Wanted: a holder for a cable trunk where it leaves a joint of a robot arm. The trunk is 19 mm across and runs square to the surface that the holder is screwed to.

It is used at two places in each arm, so 1,200 a year. Both have a flat seat with two M4 threads 26 mm apart. Measured from the line through the threads, the trunk's centre is 25 mm away. At the first place the trunk is held below the level of the seat, past its edge. At the second it is held above the seat, on the free side. In both, the tie sits some 15 to 30 mm from the seat's plane.

The moving cables pull sideways with up to 20 N. Indoors, dry.

Both places have the same threads and the same distance to the trunk. Only the side differs, so a symmetrical angle that can be turned over serves both.

It is laser cut from 2.28 mm steel, bent once by 90° and zinc plated. The foot is 20 by 38 mm, with its two holes 12 mm behind the bend. The tongue is 10 mm wide and reaches 32 mm from the foot, which covers the tie's range. A head 14 mm wide at its end holds the tie on.

A pull of 20 N at the tongue's end, 28 mm from the bend, gives 20 × 28 / (10 × 2.28² / 6) = 65 MPa. That is well below the yield of mild steel.

CAD program (CadQuery, mm):

```python
"""Cable bracket, as it lies at the first place: the seat is z = 0 and the tongue points down.
x = 0 is the foot's edge, where the bend starts, 12 mm from the line through the threads."""

import math
import cadquery as cq

THIN_PLATE = 2.28
CLEAR = {3: 3.4, 4: 4.5, 5: 5.5, 6: 6.6, 8: 9}
TONGUE, TONGUE_LENGTH, TIE_FOOT, TIE_HOLES, TIE_BEND = 10, 32, (20, 38), [(-12, -13), (-12, 13)], 2.2


def polar(r, angle, centre=(0, 0)):
    return centre[0] + r * math.cos(math.radians(angle)), centre[1] + r * math.sin(math.radians(angle))


thick = THIN_PLATE
outer = TIE_BEND + thick
centre = (0, -TIE_BEND)

foot = (
    cq.Workplane("XY", origin=(-TIE_FOOT[0], 0, 0))
    .box(*TIE_FOOT, thick, centered=(False, True, False))
    .edges("|Z")
    .fillet(4)
    .faces(">Z")
    .workplane(origin=(0, 0, 0))
    .pushPoints(TIE_HOLES)
    .hole(CLEAR[4])
)

# bent down where the blank ends
tongue = (
    cq.Workplane("XZ")
    .moveTo(0, 0)
    .threePointArc(polar(TIE_BEND, 45, centre), (TIE_BEND, -TIE_BEND))
    .lineTo(TIE_BEND, -TONGUE_LENGTH)
    .lineTo(outer, -TONGUE_LENGTH)
    .lineTo(outer, -TIE_BEND)
    .threePointArc(polar(outer, 45, centre), (0, thick))
    .close()
    .extrude(TONGUE / 2, both=True)
)

head = (
    cq.Workplane("YZ", origin=(TIE_BEND, 0, 2 - TONGUE_LENGTH))
    .rect(TONGUE + 4, 4)
    .extrude(thick)
    .edges("|X")
    .fillet(1)
)

result = foot.union(tongue.union(head))
```
